- Carries the spinning bell and propeller of a direct-drive drone motor.
- Datum: arm plane, z up.
- Two ball bearings, 8 x 19 x 6 mm, lie at z = 8 to 14 and 24 to 30. Their outer rings are pressed into the housing, and a spring washer above them, which presses with about 25 N between upper inner ring and bell, must be able to shift the inner rings.
- The bell has an 8 mm bore from z = 31 to 38 and is fixed to the shaft for good.
- The propeller hub sits on the bell, is screwed to it, and centres on the shaft's top end in a recess 2.8 mm deep and 12.1 mm wide at its floor.
- A DIN 6799 clip, size 7, holds the shaft under the lower bearing.
- Thrust 94 N upward at 6,000 rpm; the screws carry the torque.
- Damp air with crop chemicals. 18,000 a year.

The thrust lifts the bell, so the shaft needs a shoulder above it and a stop below the lower bearing. A head of 12 x 2.5 mm is the shoulder and also the pilot for the hub. The clip's groove, 7 mm in diameter, is the stop. It carries the thrust and the spring washer's force: 94 + 25 = 119 N on 38 mm² is 3.1 MPa, which is little for steel.

Any unbalance turns with the shaft and always loads the same side of the inner rings, so these may slide. The journal is ground to 7.992 mm, and the spring washer can preload both bearings. Above z = 30.8 the diameter steps up to 8.04 mm for a press fit in the bell.

Stainless 303 resists the damp and cuts freely. The shaft is turned from bar in one chucking, which keeps head, groove and seats on one axis, and then ground.

The model, in build123d:

```python
"""Rotor shaft."""

from build123d import *

BEARING = (8, 19, 6)  # 698
BEARING_Z = (8, 24)
BELL_Z = (31, 38)
SHAFT_HEAD = (12, 2.5)
SHAFT_END = 5
JOURNAL = BEARING[0] - 0.008  # g5: the unbalance turns with the shaft, so the outer rings are pressed and the inner ones slide
JOURNAL_END = BELL_Z[0] - 0.5
SHAFT_PRESS = 0.04
CLIP_Z = BEARING_Z[0] + 0.05
CLIP_GROOVE = (7, 0.95)  # DIN 6799


def turned(profile, axis=Axis.Z):
    """A solid of revolution from (radius, station) corners, about Z or X."""
    with BuildPart() as solid:
        with BuildSketch(Plane.XZ):
            with BuildLine():
                Polyline(*(profile if axis == Axis.Z else [(x, r) for r, x in profile]), close=True)
            make_face()
        revolve(axis=axis)
    return solid.part


r, seat, head, groove = JOURNAL / 2, (BEARING[0] + SHAFT_PRESS) / 2, SHAFT_HEAD[0] / 2, CLIP_GROOVE[0] / 2
clip, top = CLIP_Z, BELL_Z[1] + SHAFT_HEAD[1]

result = turned([(0, SHAFT_END), (r - 0.5, SHAFT_END), (r, SHAFT_END + 0.5), (r, clip - CLIP_GROOVE[1]), (groove, clip - CLIP_GROOVE[1]), (groove, clip), (r, clip), (r, JOURNAL_END), (seat, JOURNAL_END + 0.3), (seat, BELL_Z[1]), (head, BELL_Z[1]), (head, top), (0, top)])
```
